- A support under the soft stem packing of a water valve, which keeps the packing out of the stem's thread.
- Datum: the floor of the packing chamber, on the stem axis.
- Chamber: 14 mm bore. Its floor is pierced by a Tr 10 x 1.5 thread, 10.3 mm over the roots and 8.5 mm at the crests.
- Stem: 8 mm smooth shank, which turns and slides through. Its thread rises to 0.35 mm below the floor.
- Packing: PTFE rings, 8 x 14 mm, pressed down from above by a gland.
- Height available: 1.2 mm.
- It must drop in by hand past the stem.
- Water with salts, up to 16 bar and 90 °C.
- 20,000 a year, one to a valve.

PTFE under steady pressure would creep into the open thread below it, so the washer has to bridge from the chamber's floor almost to the stem.

It is 1 mm 316 sheet, pierced and blanked in one stroke of a compound die. That keeps bore and rim concentric, and at 20,000 a year it pays for the die. The rim is 2.75 mm wide, well over one and a half thicknesses, so it blanks without distorting.

The bore is 8.3 mm, 0.15 mm clear of the shank all round, so it does not score the sealing surface. The outside is 13.8 mm, which drops into the 14 mm chamber. The washer rests on the floor from 10.3 mm outward and overhangs the thread by only 1 mm.

The model, in CadQuery:

```python
"""Packing washer."""

import cadquery as cq

WASHER_BORE, WASHER_D, WASHER_T = 8.3, 13.8, 1
bore = WASHER_BORE
outside = WASHER_D
high = WASHER_T

result = cq.Workplane("XY").circle(outside / 2).circle(bore / 2).extrude(high)
```
